A cover is wanted for the top of a small gripper, where two jaws swing out sideways. Heights count from the cover's seat.

- It stands over two cheeks, together 21.8 × 10.8 mm and 9.2 mm high, on a body of 24 × 14 mm.
- Each cheek has a barb in the middle of its broad face, 0.6 mm proud and 1.5 mm high, with its square underside at 2.4 mm. It is 2.5 mm wide at the crest and blends out to 7.5 mm at the root.
- The jaws turn about axes 8 mm either side of the middle, at 5.45 mm. They swing from upright to 90 degrees outward, and may go 6 degrees past upright.
- Jaw necks are 5.42 mm thick and 4 mm wide. On the inner side they flare by a 3 mm radius into a sector of 7 mm radius about the axis, and the heel below it reaches 7.5 mm from the axis; both are as thick as the neck. The finger blocks at their ends are 8.5 mm thick and already in place when the cover goes on.
- A plate in the middle, 9.2 mm wide at the top and 2 mm thick, rises to 11.7 mm.
- It must keep in the 10 mm pivot pins that lie across the cheeks, and come off for greasing.
- 5 to 60 °C; 5,000 a year.

The blocks are thicker than any neat opening for the necks, so the cover cannot pass over upright jaws. I run its two windows, 6.3 mm wide, down through the rim. It then drops over jaws that are swung open, with 0.44 mm each side of the necks.

That leaves a front and a rear shell joined by a crown 0.85 mm thick. The crown acts as the spring: the rim's inner chamfers spread the shells, and they snap 0.4 mm under the barbs. The front catch is a blind pocket. The rear one is a window, where the wall can be spread to lift the cover off. The shells close both ends of the pin holes.

The dome is 13.2 mm high and clears the rising plate by about 0.4 mm at the plate's ends. The crown's ends are bevelled underneath for the necks past upright. Glass-filled nylon is moulded open side down with 0.5° of draft, and one slide forms both catches.

CAD program (build123d, mm):

```python
"""Cap. Two shells on a springy crown. It snaps on over open jaws, shuts the pivot pins in, and lifts off once its walls are spread at a window.

The origin is in the middle of the seat. The heights in DOME, DOME_INSIDE, BARB_Z and BEVEL_Z count from the gripper's base, CAP_Z = 32.8 below it."""

import math
from build123d import *

BODY_W, BODY_H = 24, 30.8
BODY_T = 14
SIDE_R = 40
DRAFT = 0.5
NECK_T = 10.8
BARB_Z = 35.2
BARB_OUT = 0.6
BAND_H = 2
COVER_INSET = 0.05
COVER_PLAY = 0.1
CAP_Z = BODY_H + BAND_H
CAP_EDGE = 0.35
CAP_WALL = 0.85
DOME = [(0, 46, 36, 4.2), (3, 45.85, 37, 4), (5.5, 45.35, 35, 2.8), (6.95, 44.8, 33, 1.6)]
DOME_INSIDE = [(0, 45.15, 36, 3.3), (3, 45, 36, 3.1), (5.6, 44.4, 34, 2)]
WINDOW_W, WINDOW_X, WINDOW_R = 6.3, 4.5, 0.4  # the windows run down through the rim
BEVEL, BEVEL_Z, BEVEL_H = 0.45, 44.4, 1  # the crown's ends are bevelled underneath, clear of the jaws' necks past parallel
CATCH_W, CATCH_H, CATCH_R, CAP_LEAD, CAP_LEAD_L = 6.2, 1.9, 0.3, 0.5, 19.6  # both walls snap over the barbs


def tan(degrees):
    return math.tan(math.radians(degrees))


def side_x(y, inset=0):
    """Half the width of the body section at y."""
    return BODY_W / 2 - SIDE_R + math.sqrt((SIDE_R - inset) ** 2 - y**2)


def dome_section(y, top, crown_r, shoulder_r, inset, face):
    """One upright section of the cap: drafted sides, two shoulders and the crown. It leans in with the broad face at y = face."""
    top, half = top - CAP_Z, side_x(y, inset)
    cx = half - shoulder_r - (top - shoulder_r) * tan(DRAFT)
    slope = math.asin(cx / (crown_r - shoulder_r))
    cz = top - crown_r + (crown_r - shoulder_r) * math.cos(slope)
    lean = math.radians(DRAFT)
    low = (cx + shoulder_r * math.cos(lean), cz + shoulder_r * math.sin(lean))
    high = (cx + shoulder_r * math.sin(slope), cz + shoulder_r * math.cos(slope))
    foot = (low[0] + (low[1] + 1) * tan(DRAFT), -1)
    mirrored = lambda p: (-p[0], p[1])
    tilt = tan(DRAFT) * y / face
    with BuildSketch(Plane((0, y, 0), x_dir=(1, 0, 0), z_dir=(0, -1, -tilt))) as section:
        with BuildLine():
            Polyline(mirrored(low), mirrored(foot), foot, low)
            RadiusArc(low, high, -shoulder_r)
            RadiusArc(high, mirrored(high), -crown_r)
            RadiusArc(mirrored(high), mirrored(low), -shoulder_r)
        make_face()
    return section.sketch


def dome(rows, inset):
    """The solid through the sections, from the front face to the rear, with rounded edges. It runs 1 below the cap's rim."""
    rows = [(-y, *sizes) for y, *sizes in rows[:0:-1]] + rows
    with BuildPart() as solid:
        loft([dome_section(*row, inset, rows[-1][0]) for row in rows])
        faces = solid.faces().sort_by(Axis.Y)
        fillet([e for e in faces[0].edges() + faces[-1].edges() if e.center().Z > 0], CAP_EDGE)
    return solid.part


def cap_window():
    """The room that the right jaw swings in. It falls back under the crown, runs down through the rim, and widens that way by the draft."""
    crown = DOME[0][1]
    with BuildPart() as window:
        for z, back in ((CAP_Z - 1, BEVEL), (BEVEL_Z, BEVEL), (BEVEL_Z + BEVEL_H, 0), (crown + 1, 0)):
            draft = (crown - z) * tan(DRAFT)
            with BuildSketch(Plane.XY.offset(z - CAP_Z)):
                with Locations((WINDOW_X - draft - back, 0)):
                    RectangleRounded(BODY_W, WINDOW_W + 2 * draft, WINDOW_R + draft, align=(Align.MIN, Align.CENTER))
        loft(ruled=True)
    return window.part


def cap_catches(reach=BODY_T / 2):
    """The room of the barbs: blind in the front wall, and through the rear wall out to y = reach."""
    floor = NECK_T / 2 + BARB_OUT + COVER_PLAY
    with BuildPart() as catches:
        with BuildSketch(Plane.XZ.offset(floor)):
            with Locations((0, BARB_Z - COVER_PLAY - CAP_Z)):
                RectangleRounded(CATCH_W, CATCH_H, CATCH_R, align=(Align.CENTER, Align.MIN))
        extrude(amount=-floor - reach)
    return catches.part


def cap_lead():
    """The chamfers inside the rim, which spread the walls over the barbs."""
    with BuildPart() as lead:
        with BuildSketch(Plane.YZ):
            Trapezoid(2 * (DOME_INSIDE[-1][0] + CAP_LEAD), 2 * CAP_LEAD, 45, align=(Align.CENTER, Align.MIN))
        extrude(amount=CAP_LEAD_L / 2, both=True)
    return lead.part


outside, inside = dome(DOME, COVER_INSET), dome(DOME_INSIDE, COVER_INSET + CAP_WALL)
window, catches, lead = cap_window(), cap_catches(), cap_lead()
with BuildPart() as cap:
    add(outside)
    split(bisect_by=Plane.XY)
    add(inside, mode=Mode.SUBTRACT)
    with PolarLocations(0, 2):
        add(window, mode=Mode.SUBTRACT)
    add(catches, mode=Mode.SUBTRACT)
    add(lead, mode=Mode.SUBTRACT)

result = cap.part
```
